The innermost shaft of a robot's forearm carries the drive for turning the tool flange. Stations are in mm from its rear end.

- Ball bearings, 17 mm bore and 10 mm wide, at both ends: 0 to 10 and 725 to 735.
- Input wheel with a 17 mm bore at 10 to 37, pressed on for good.
- Output gear with a 17 mm bore at 695 to 725. It must come off with a puller, so it has a slot for a 5 x 5 x 25 key. Its bore and the input wheel's have a 0.5 mm chamfer at each end.
- Between them the shaft runs inside a turning tube of 23 mm bore. A seal for 18 mm sits at 687 to 690.
- Torque: 20 N m at peak, 8 N m rated; up to 650 rpm. A 10:1 reduction follows. At rated torque, wind-up may move the gripper's pads, 170 mm off the flange axis, by 0.2 mm.
- 400 a year.

Bright bar of 18 mm has the right diameter for the seal as it comes and leaves 2.5 mm to the tube. Its surface won't do under the lip, since draw marks run along the bar and leak. So I plunge-grind a track from 685 to 692 mm to Ra 0.2 to 0.8 µm, which takes about 0.03 mm off the diameter. At 8 N m it winds up by 8,000 x 658 / (80,000 x 10,300) = 0.0064 rad, which is 0.11 mm at the pads after the reduction. Between its bearings it would start to whirl at about 4,200 rpm, far above its speed, so it needs no support in the middle.

I saw it to 735 mm. Besides that track I grind only the ends, to 17 mm: 37 mm at the rear and 40 mm at the front. The step of 0.5 mm is too small a shoulder for wheel and gear with the 0.5 mm chamfers in their bores, which leave at most 0.015 mm of it to bear. So I ask the designer of wheel and gear for a chamfer of 0.2 mm on the side of the step, which leaves 0.3 mm. The ground corner of the shaft has a radius of 0.2 mm to suit, and it may not be larger. Both ends are ground in one holding, so the two gears share an axis. For that, each end has a 60° centre 5 mm across. Each end also has a 0.5 mm chamfer, since a square edge would scrape the tight bores of bearings and gears. The front end goes in through the seal, where its keyway and square step would cut the lip. So I have it fitted under a thin sleeve with a rounded nose, which covers both until the lip has passed them and then comes off forward.

The keyway is 3 mm deep and centred 710 mm from the rear, under the middle of the output gear. It is milled before grinding.

With 42CrMo4 the peak shear stress of about 21 MPa on 17 mm leaves ample room for the notch of the keyway.

The model, in build123d:

```python
"""Roll shaft."""

import math
from typing import NamedTuple
from build123d import *

X, Y, Z = Vector(1, 0, 0), Vector(0, 1, 0), Vector(0, 0, 1)  # Z runs along the shaft from its rear end, X out through the keyway
CUT = Mode.SUBTRACT
STOCK = 3  # sets how far above its level a cut begins
LEAD_IN = 0.5  # chamfer on bored seats and on the ends of this shaft
SNUG = 0.012  # interference of a bearing ring or a keyed gear, which a puller takes off
PITCH = {2: 0.4, 3: 0.5, 4: 0.7, 5: 0.8, 6: 1, 8: 1.25, 10: 1.5, 12: 1.75, 16: 2, 20: 1.5}
DRILL_POINT = 140


def point(axis, level, u=0, v=0):
    """The point at a level along X, Y or Z; u and v are the other two coordinates."""
    return Vector(level, u, v) if abs(axis.X) > 0.5 else Vector(u, level, v) if abs(axis.Y) > 0.5 else Vector(u, v, level)


def rect(u0, u1, v0, v1, radius=0):
    return [(u0, v0, radius), (u1, v0, radius), (u1, v1, radius), (u0, v1, radius)]


def at(origin, up=Z, toward=None, turn=0):
    """A place whose z points up and whose x points toward."""
    return Plane(origin, toward or (Y if abs(up.X) > 0.5 else X), up).location * Rot(0, 0, turn)


class Seat(NamedTuple):
    """A round milled face, recess or bore, cleared from 'over' above its mouth; an island stays standing."""
    mouths: list
    up: Vector
    d: float
    depth: float = 0
    over: float = 0
    fit: bool = False
    island: float = 0
    size: object = "H7"


class Flat(NamedTuple):
    """A milled face or pocket of any outline, cleared from 'over' above its level."""
    corners: list
    up: Vector
    level: float
    over: float = STOCK + 1


class Land(NamedTuple):
    """The face for a seal: the track of an end mill along a path, cleared from 'over' above its level."""
    path: list
    up: Vector
    level: float
    d: float = 20
    over: float = 2 * STOCK + 1


def tap_drill(d):
    return {8: 6.8, 12: 10.3}.get(d, d - PITCH[d])


class Turned(NamedTuple):
    """Steps (diameter, length) from z = 0 up, outside and inside; a third number ends a cone."""
    outside: tuple
    inside: tuple = ()

    @property
    def length(self):
        return sum(step[1] for step in self.outside)


class Gear(NamedTuple):
    """A spur gear: teeth from z = 0 to its width, with steps (diameter, length) below and above them."""
    module: float
    teeth: int
    width: float
    inside: tuple
    below: tuple = ()
    above: tuple = ()
    thinning: float = 0.05  # of each tooth, in modules

    @property
    def radius(self):
        return self.module * self.teeth / 2

    @property
    def start(self):
        return -sum(step[1] for step in self.below)

    @property
    def backlash(self):
        return self.thinning * self.module

    @property
    def blank(self):
        return Turned((*self.below, (self.module * (self.teeth + 2), self.width), *self.above), self.inside)


WRIST_GEAR = Gear(2, 26, 15, ((17 - SNUG, 30),), above=((28, 15),))
GEAR_KEY = (25, 5, 5)
KEYWAY_FLOOR = 5.5
BEARINGS = {"6003": (17, 35, 10), "6006": (30, 55, 13), "3203": (17, 40, 17.5), "CRBH6013": (60, 90, 13), "32004": (20, 42, 15), "32904": (20, 37, 12),
            "32906": (30, 47, 12), "32908": (40, 62, 15), "32008": (40, 68, 19), "32924": (120, 165, 29)}
ROLL_SHAFT = Turned(((17, 37), (18, 658), (17, 40)))
STEP_RADIUS = 0.2  # at most, in the ground corner of each step, to clear the 0.2 mm chamfer asked for on wheel and gear
CENTRE_HOLE = [(0, -5), (1.25, -5), (1.25, -2.165), (2.506, 0.01), (0, 0.01)]  # (radius, z) from an end face: 60 degrees, 5 mm across, for grinding


def across(axis, level):
    """The sketch plane square to X, Y or Z at that level."""
    return Plane.YZ.offset(level) if abs(axis.X) > 0.5 else Plane.XZ.offset(-level) if abs(axis.Y) > 0.5 else Plane.XY.offset(level)


def outline(corners, inset=0):
    """A sketch through corners (u, v) or (u, v, radius)."""
    with BuildSketch() as sketch:
        Polygon(*[c[:2] for c in corners], align=None)
        for c in corners:
            if len(c) > 2 and c[2]:
                fillet(sketch.vertices().sort_by_distance((*c[:2], 0))[0], c[2])
        if inset:
            offset(amount=-inset, kind=Kind.INTERSECTION)
    return sketch.sketch


def track(path, width):
    """A strip with round ends along a row of corners."""
    with BuildSketch() as sketch:
        with BuildLine():
            Polyline(*path)
            offset(amount=width / 2)
        make_face()
    return sketch.sketch


def prism(axis, sketch, start, end, mode=Mode.ADD, taper=0, bevel=(0, 0), place=Location()):
    """Extrudes a sketch or a list of corners along an axis; bevel chamfers its first and its last face."""
    sketch = outline(sketch) if isinstance(sketch, list) else sketch
    way = point(axis, end - start).normalized()
    solids = extrude(across(axis, start) * sketch, abs(end - start), dir=way, taper=taper, mode=Mode.PRIVATE).solids()
    for size, index in zip(bevel, (0, -1)):
        if size:
            solids = [s.chamfer(size, None, s.faces().sort_by(Axis((0, 0, 0), way))[index].edges()) for s in solids]
    add([place * s for s in solids], mode=mode)


def revolved(corners):
    return Solid.revolve((Plane.XZ * outline(corners)).face(), 360, Axis.Z)


def spun(corners, *places, mode=Mode.ADD):
    """Revolves corners (radius, z) about the z of each place."""
    add([place * revolved(corners) for place in places or [Location()]], mode=mode)


def stations(steps, start=0):
    """The corners (radius, z) along a row of turned steps."""
    corners = []
    for d, length, *cone in steps:
        corners += [c for c in ((d / 2, start), ((cone or [d])[0] / 2, start + length)) if c not in corners]
        start += length
    return corners


def machine(*cuts):
    """Takes holes, seats, flats and lands out of the piece."""
    drills = []
    for cut in cuts:
        if isinstance(cut, (Flat, Land)):
            prism(cut.up, cut.corners if isinstance(cut, Flat) else track(cut.path, cut.d), cut.level, cut.level + cut.over * sum(cut.up), CUT)
            continue
        r = cut.d / 2
        if isinstance(cut, Seat):
            inner, top = cut.island / 2, cut.over or 0.01
            wall = [(r, -LEAD_IN), (r + LEAD_IN + top, top)] if cut.fit and not inner else [(r, top)]
            island = [(inner - LEAD_IN - top, top), (inner, -LEAD_IN)] if cut.fit and inner else [(inner, top)]
            section = [(inner, -cut.depth), (r, -cut.depth), *wall, *island]
        else:
            core = tap_drill(cut.d) / 2 if cut.thread else r
            tip = core / math.tan(math.radians(DRILL_POINT / 2))
            thread = [(core, -cut.thread), (r, -cut.thread)] if cut.thread else []
            section = [(0, -cut.depth - tip), (core, -cut.depth), *thread, (r, 0.01), (0, 0.01)]
        tools = [at(mouth, cut.up) * revolved(section) for mouth in cut.mouths]
        if isinstance(cut, Seat):
            add(tools, mode=CUT)
        else:
            drills += tools
    if drills:
        add(drills, mode=CUT)


def keyway(middle):
    """The slot for the output gear's key, centred at that station."""
    length, width, _ = GEAR_KEY
    return Flat(rect(-width / 2, width / 2, middle - length / 2, middle + length / 2, 2.4), X, KEYWAY_FLOOR)


ROLL_SHAFT_KEYWAY = keyway(ROLL_SHAFT.length - BEARINGS["6003"][2] - WRIST_GEAR.blank.length / 2)

(r, rear), rear_corner, *middle, front_corner, (_, front) = stations(ROLL_SHAFT.outside)

with BuildPart() as shaft:
    spun([(0, rear), (r - LEAD_IN, rear), (r, rear + LEAD_IN), (*rear_corner, STEP_RADIUS), *middle,
          (*front_corner, STEP_RADIUS), (r, front - LEAD_IN), (r - LEAD_IN, front), (0, front)])
    spun(CENTRE_HOLE, at((0, 0, 0), -Z), at(Z * front), mode=CUT)
    machine(ROLL_SHAFT_KEYWAY)

result = shaft.part
```
